Joins two grippers, at right angles to each other, to a table that turns by half a turn; the grippers must then have changed places exactly.
- Table, 65 across: recess 32 across, 3.2 deep; eight M6 threads on a 48 circle; a 4 mm dowel at radius 23, midway between two of them. A shaft end and a 25 mm nut stand up to 2.5 above its face.
- Each gripper: foot 52 across with a 35 mm register 1.4 deep, three M4 screws on a 44 circle that project 9 or 10, and, opposite one of them, a 3.1 hole at radius 22 for a 3 mm dowel that is pressed into this part. One reaches 61 from its foot, with arms of 37 radius.
- All of it must swing within 105 of the table's axis.
- A striker plate, 30 wide with 4.5 corners at its top 25 above the table's face, bolts to one side, its back 34 from the axis, by four M4, 16 apart in rows 7 and 19.7 above that face. Seen from above, that side faces 112.5 degrees clockwise from the table's dowel.
- Switch leads run down the axis, and on through a 7.4 bore in the shaft.
- 0.5 kg per gripper; three-axis mills; 300 a year.

For an exact exchange, both gripper axes must cross the table's axis at 45 degrees. That makes a roof-shaped block. It is milled from 6061 to save turning mass, with each sloping seat cut on an angle plate, and anodised.

- Seat centres lie 27.9 from the axis and 23.9 above the table. The grippers' feet then stay at least 5.5 above the table's face, and the longer gripper swings at 92.
- At 45 high the ridge is 13.7 wide. The two M6 heads go down through it in 11 mm counterbores, with 1.1 of wall on each side at the chamfered mouth.
- A spigot of 31.96 centres the head, and a dowel sets its angle. The spigot is hollowed to 26.5 to clear the nut.
- Each seat has its own spigot, 1.2 high, and a dowel hole.
- A 7.5 hole down the middle takes the leads: those that pass the shaft's bore pass here too. In an 11 mm hole, like the counterbores, the tips of the two upper gripper screws would stand 0.6 and 1.3 into it and could chafe them; at 7.5 they stay 1.1 and 0.4 inside its wall. The tapped holes of these screws still open into it, so all its edges are rounded after tapping.
- The striker sits in a 0.5 deep pocket, which catches it if its screws should slip.

CAD program (CadQuery, mm):

```python
"""Head."""

import math
import cadquery as cq

PITCH = {2.5: 0.45, 3: 0.5, 4: 0.7, 5: 0.8, 6: 1, 10: 1.5}
CLEAR = {2.5: 2.7, 4: 4.5, 5: 5.5, 6: 6.6}
CBORE = {4: 8, 5: 9, 6: 11}
EDGE = 0.3
DOWEL = 4
DOWEL_SLIP = 0.1
DOWEL_FIT = 0.02
TILT = 45
COS = math.cos(math.radians(TILT))
PIN_DEPTH = 4.5
TABLE_M = 6
TABLE_R = 24
TABLE_PILOT = 32
TABLE_PIN_R, TABLE_PIN_ANGLE = 23, 22.5
HEAD_L, HEAD_W, HEAD_H, HEAD_FLAT = 100, 69, 45, 67
CROSS_Z, SEAT = -4, 39.5  # where the gripper axes cross the swivel axis, and their seats' distance from there
HEAD_SINK = 18
HEAD_WIRE_D = 7.5  # passes what the shaft's 7.4 bore passes
SPIGOT_PLAY, SPIGOT_H, NUT_ROOM_D, NUT_ROOM_H = 0.04, 3, 26.5, 3.5
SEAT_THREAD, SEAT_DRILL, SEAT_SPIGOT_H = 13.5, 15, 1.2
STRIKER_W = 30
STRIKER_Y0 = -11.5
STRIKER_Y1 = 25
STRIKER_R = 4.5
STRIKER_M = 4
STRIKER_X = 8
STRIKER_ROWS = (7, 19.7)
STRIKER_HOLES = [(side * STRIKER_X, y) for y in STRIKER_ROWS for side in (-1, 1)]
STRIKER_SEAT, STRIKER_PLAY, STRIKER_THREAD, STRIKER_DRILL = 0.5, 0.15, 9, 10.5
BOLT_ANGLES = (0, 120, 240)
BOLT_M = 4
BOLT_R = 22
GRIP_PIN = 3
GRIP_PIN_IN = 5
GRIP_PIN_ANGLE = 180
REGISTER_D = 35  # in the gripper's foot
SEATS = [
    cq.Plane(origin=(side * SEAT * COS, 0, CROSS_Z + SEAT * COS), xDir=(-side * COS, 0, COS), normal=(side * COS, 0, COS))
    for side in (-1, 1)
]
STRIKER_FACE = cq.Plane.named("XZ", origin=(0, STRIKER_SEAT - HEAD_W / 2, 0))


def polar(r, angle):
    return r * math.cos(math.radians(angle)), r * math.sin(math.radians(angle))


def sink(body, plane, points, d, depth, lead=0):
    """Holes down from points on a plane, with a chamfered mouth."""
    places = body.copyWorkplane(cq.Workplane(plane)).pushPoints(points)
    if lead:
        return places.cskHole(d, d + 2 * lead, 90, depth)
    return places.hole(d, depth)


def tapped(body, plane, points, m, thread, drill):
    """Blind coarse threads and their core holes."""
    body = sink(body, plane, points, m - PITCH[m], drill)
    return sink(body, plane, points, m, thread)


def counterbored(body, plane, points, m, depth, through, lead=0):
    body = sink(body, plane, points, CLEAR[m], through)
    return sink(body, plane, points, CBORE[m], depth, lead)


TABLE_PIN = polar(TABLE_PIN_R, TABLE_PIN_ANGLE)
BOLTS = [polar(BOLT_R, a) for a in BOLT_ANGLES]
GRIP_PIN_AT = polar(BOLT_R, GRIP_PIN_ANGLE)

spigot, seat_spigot = (TABLE_PILOT - SPIGOT_PLAY) / 2, (REGISTER_D - SPIGOT_PLAY) / 2

head = (
    cq.Workplane("XY")
    .moveTo(-HEAD_FLAT / 2, -HEAD_W / 2)
    .lineTo(HEAD_FLAT / 2, -HEAD_W / 2)
    .threePointArc((HEAD_L / 2, 0), (HEAD_FLAT / 2, HEAD_W / 2))
    .lineTo(-HEAD_FLAT / 2, HEAD_W / 2)
    .threePointArc((-HEAD_L / 2, 0), (-HEAD_FLAT / 2, -HEAD_W / 2))
    .close()
    .extrude(HEAD_H)
)
for seat in SEATS:
    head = head.cut(cq.Workplane(seat).rect(2 * HEAD_L, 2 * HEAD_L).extrude(HEAD_L))

head = head.union(cq.Workplane("XY").circle(spigot).extrude(-SPIGOT_H).faces("<Z").edges().chamfer(EDGE))

for seat in SEATS:
    head = head.union(cq.Workplane(seat).circle(seat_spigot).extrude(SEAT_SPIGOT_H))
    head = tapped(head, seat, BOLTS, BOLT_M, SEAT_THREAD, SEAT_DRILL)
    head = sink(head, seat, [GRIP_PIN_AT], GRIP_PIN - DOWEL_FIT, GRIP_PIN_IN, EDGE)

top = cq.Plane.named("XY", origin=(0, 0, HEAD_H))
head = sink(head, top, [(0, 0)], HEAD_WIRE_D, HEAD_H, EDGE)  # way for switch wires; the tips of the two upper gripper screws end in its wall, and its edges are rounded after tapping
head = counterbored(head, top, [(0, -TABLE_R), (0, TABLE_R)], TABLE_M, HEAD_SINK, HEAD_H, EDGE)

spigot_end = cq.Plane(origin=(0, 0, -SPIGOT_H), xDir=(1, 0, 0), normal=(0, 0, -1))
head = sink(head, spigot_end, [(0, 0)], NUT_ROOM_D, SPIGOT_H + NUT_ROOM_H)

pin_mouth = cq.Plane(origin=(*TABLE_PIN, 0), xDir=(1, 0, 0), normal=(0, 0, -1))
head = sink(head, pin_mouth, [(0, 0)], DOWEL + DOWEL_SLIP, PIN_DEPTH, EDGE)

striker_top = STRIKER_Y1 + STRIKER_PLAY
striker = (
    cq.Workplane(STRIKER_FACE)
    .center(0, (STRIKER_Y0 + striker_top) / 2)
    .rect(STRIKER_W + 2 * STRIKER_PLAY, striker_top - STRIKER_Y0)
    .extrude(STRIKER_SEAT)
    .edges("|Y")
    .edges(">Z")
    .fillet(STRIKER_R + STRIKER_PLAY)
)
head = head.cut(striker)
head = tapped(head, STRIKER_FACE, STRIKER_HOLES, STRIKER_M, STRIKER_THREAD, STRIKER_DRILL)

result = head
```
